Each link pivot on our robot is packed with grease and needs a cover on its outer end. There are four per robot, so 1,200 a year.

Take the boss's machined end face as datum. The bore is 40 mm and the face about 56 mm across, with three M4 threads at radius 24 for button-head screws, 7.6 mm across the head. Inside, the bearing's inner ring, 28 mm across, starts 2 mm below the face. The outer ring starts about 4 mm below. The pin's head is 24 mm across and stands 1 mm proud of the face. Pin and inner ring turn back and forth against the boss with every stroke and must not be touched.

The cover carries no load, but faces dust, splashes and the odd knock from a carton.

The pin's head stands proud and turns, so a flat disc would rub on it. The cap is hollowed instead: a recess 34 mm across clears the head by 0.5 mm and leaves an end wall of 2.5 mm.

A spigot 39.9 mm across and 2 mm long centres the cap in the bore, so the screws only have to hold it. It ends short of the outer ring, and its hollow is wider than the inner ring. The flange is 4 mm thick and 56 mm across, just enough to carry the screw heads. Its three 4.5 mm holes sit between spigot and rim with nearly 2 mm on either side.

All this is round, so it is turned from aluminium bar, which doesn't rust and cuts quickly at 1,200 a year. A jig places the holes.

CAD program (build123d, mm):

```python
"""Pivot cap."""

import math
from collections import namedtuple
from functools import cache
from build123d import *

LEAD_IN, RING_LEAD_IN = 0.8, 0.5  # chamfer at the mouth of every seat, and under an O-ring
PITCH = {3: 0.5, 4: 0.7, 5: 0.8, 6: 1, 8: 1.25, 10: 1.5, 12: 1.75}
CLEAR = {3: 3.4, 4: 4.5, 5: 5.5, 6: 6.6, 8: 9, 10: 11, 12: 13.5}
POINT, TWIST_POINT = math.tan(math.radians(20)), math.tan(math.radians(31))  # the cones of a 140 degree carbide drill and a 118 degree twist drill
BOSS_R = 28
PIN_BEARING_D = 40
PIN_CONE_FROM = 2
CAP_T = 4
CAP_SCREW_R = 24
WAY = {"+X": (1, 0, 0), "-X": (-1, 0, 0), "+Y": (0, 1, 0), "-Y": (0, -1, 0), "+Z": (0, 0, 1), "-Z": (0, 0, -1)}
Round = namedtuple("Round", "x y r")
Cut = namedtuple("Cut", "kind side level at size depth cored pitch turn", defaults=(0, None, Pos()))


def polar(r, angle, centre=(0, 0)):
    return centre[0] + r * math.cos(math.radians(angle)), centre[1] + r * math.sin(math.radians(angle))


def ring(r, count, start=None, centre=(0, 0)):
    return [polar(r, (180 / count if start is None else start) + 360 * k / count, centre) for k in range(count)]


def point(side, level, at):
    return {"X": (level, *at), "Y": (at[0], level, at[1]), "Z": (*at, level)}[side[1]]


def facing(side, level, at=(0, 0)):
    """A plane that looks to that side."""
    return Plane(point(side, level, at), x_dir=(0, 1, 0) if side[1] == "X" else (1, 0, 0), z_dir=WAY[side])


def level_of(side, level, out):
    """The level that lies so far out from another."""
    return level + out * (1 if side[0] == "+" else -1)


def outline(*stops):
    """A face whose rim runs anticlockwise past corners (x, y) or (x, y, radius), and round the outside of circles Round(x, y, r)."""
    sizes = [s.r if isinstance(s, Round) else 0 for s in stops]
    runs = []
    for k, stop in enumerate(stops):
        nxt = (k + 1) % len(stops)
        a, b = Vector(*stop[:2]), Vector(*stops[nxt][:2])
        way = (b - a).normalized().rotate(Axis.Z, math.degrees(math.asin((sizes[k] - sizes[nxt]) / (b - a).length)))
        right = Vector(way.Y, -way.X)
        runs.append([a + right * sizes[k], b + right * sizes[nxt], way])
    for k, stop in enumerate(stops):
        if len(stop) == 3 and not sizes[k]:
            back = stop[2] * math.tan(math.radians(runs[k - 1][2].get_angle(runs[k][2])) / 2)
            runs[k - 1][1] -= runs[k - 1][2] * back
            runs[k][0] += runs[k][2] * back
    edges = []
    for (_, last, way), (a, b, _) in zip(runs[-1:] + runs[:-1], runs):
        if (a - last).length > 1e-6:
            edges.append(Edge.make_tangent_arc(last, way, a))
        edges.append(Edge.make_line(a, b))
    face = Face(Wire(edges))
    return face if face.normal_at().Z > 0 else -face


def panel(u0, u1, v0, v1, r=0):
    return outline(*[(u, v, r) if r else (u, v) for u, v in ((u0, v0), (u1, v0), (u1, v1), (u0, v1))])


def slab(face, axis, start, end, draft=0, edge=0):
    """A face, drawn in the other two axes, extruded along an axis; it narrows by the draft, and its far edge may be rounded."""
    way = Vector(0, 0, abs(end - start))
    solid = Solid.extrude_taper(face, way, draft) if draft else Solid.extrude(face, way)
    if edge:
        solid = solid.fillet(edge, solid.faces().sort_by(Axis.Z)[-1].edges())
    if (end > start) == (axis == "Y"):
        solid = solid.mirror(Plane.XY)
    return facing("-Y" if axis == "Y" else "+" + axis, start).location * solid


def spun(section, axis="Z", at=(0, 0)):
    """A section of (radius, level) corners revolved about an axis."""
    return facing("+" + axis, 0, at).location * Solid.revolve(Plane.XZ * outline(*section), 360, Axis.Z)


def rod(r, axis, start, end, at=(0, 0)):
    return Solid.make_cylinder(r, abs(end - start), facing("+" + axis, min(start, end), at))


def tube(bore, outside, start, end):
    return spun([(bore / 2, start), (outside / 2, start), (outside / 2, end), (bore / 2, end)])


def tap_drill(cut):
    return round(cut.size - (cut.pitch or PITCH[cut.size]) + 0.01, 1)


def drilled_depth(cut):
    """A blind tapped or reamed hole is drilled on past its end."""
    return cut.depth + (2.5 * (cut.pitch or PITCH[cut.size]) if cut.kind == "tap" else 0.6 * (cut.kind == "ream"))


def cutter(cut):
    """What one machined feature takes away, with its mouth on z = 0."""
    if cut.kind in ("face", "back face") and isinstance(cut.size, tuple):
        length, width, angle = cut.size
        return slab(panel(-length / 2, length / 2, -width / 2, width / 2, 10), "Z", 0, cut.depth).rotate(Axis.Z, angle)
    r, deep, over = cut.size / 2, drilled_depth(cut), 0.5
    if cut.kind in ("face", "back face"):
        return tube(cut.cored - 2, cut.size, 0, cut.depth) if cut.cored else rod(r, "Z", 0, cut.depth)
    if cut.kind == "step":
        return tube(cut.size, cut.size + 40, -deep, over)
    if cut.kind == "seat":
        return spun([(0, -deep), (r, -deep), (r, -LEAD_IN), (r + LEAD_IN, 0), (0, 0)])
    if cut.kind == "chamfer":
        return spun([(0, -deep), (r, -deep), (r + deep, 0), (0, 0)])
    if cut.kind in ("ring", "back ring"):
        bore = cut.cored / 2
        return spun([(0, -deep - RING_LEAD_IN), (bore, -deep - RING_LEAD_IN), (bore + RING_LEAD_IN, -deep), (r, -deep), (r, 0), (0, 0)])
    if cut.kind in ("drill", "twist drill"):
        return spun([(0, -deep - r * (POINT if cut.kind == "drill" else TWIST_POINT)), (r, -deep), (r, over), (0, over)])
    if cut.kind in ("tap", "ream"):
        core = tap_drill(cut) / 2 if cut.kind == "tap" else r - 0.1
        return spun([(0, -deep - core * POINT), (core, -deep), (core, -cut.depth), (r, -cut.depth), (r, over), (0, over)])
    return rod(r, "Z", -deep, 0 if cut.kind in ("pocket", "groove") else over)


def places(cut, out=0):
    """Where each hole of a feature lies, so far out from its mouth."""
    return [cut.turn * facing(cut.side, level_of(cut.side, cut.level, out), at).location for at in cut.at]


def machine(*lots):
    for cuts in filter(None, lots):
        add([place * cutter(cut) for cut in cuts.values() for place in places(cut)], mode=Mode.SUBTRACT)


Turned = namedtuple("Turned", "start outside inside", defaults=((),))
EDGE_BREAK = 0.5
PIVOT_CAP = Turned(-PIN_CONE_FROM, [(PIN_BEARING_D - 0.1, 0), (2 * BOSS_R, CAP_T)], [(34, 1.5), (0, CAP_T)])
PIVOT_CAP_CUTS = {"screws": Cut("drill", "+Z", CAP_T, ring(CAP_SCREW_R, 3, 90), CLEAR[4], CAP_T + 0.5)}


def contour(start, steps, inside=False):
    """The corners (radius, z) of a run of steps, with every edge that stands out broken, and a taper up to a press seat."""
    sign, corners = (-1 if inside else 1), []
    for k, (d, end) in enumerate(steps):
        for z, way, other in ((start, 1, steps[k - 1][0] if k else None), (end, -1, steps[k + 1][0] if k + 1 < len(steps) else None)):
            broken = d > 12 * inside and (other is None or other and sign * (d - other) > 3)
            edge = [(d / 2 - sign * EDGE_BREAK, z), (d / 2, z + way * EDGE_BREAK)][::way] if broken else [(d / 2, z)]
            corners += [(d / 2, z + way)] if other and 0 < other - d < 0.2 else edge
        start = end
    return corners


def turned(shape, cuts=None):
    end = shape.outside[-1][1]
    with BuildPart() as piece:
        add(spun([(0, shape.start), *contour(shape.start, shape.outside), (0, end)]))
        run, start = [], shape.start
        bore = contour(shape.start, shape.inside, True)
        for r, z in bore + [(0, end)]:
            if r:
                run.append((r, z))
            elif run:
                add(spun([(0, run[0][1]), *run, (0, run[-1][1])]), mode=Mode.SUBTRACT)
                run = []
        machine(cuts)
    return piece.part


@cache
def make_pivot_cap():
    return turned(PIVOT_CAP, PIVOT_CAP_CUTS)


result = make_pivot_cap()
```
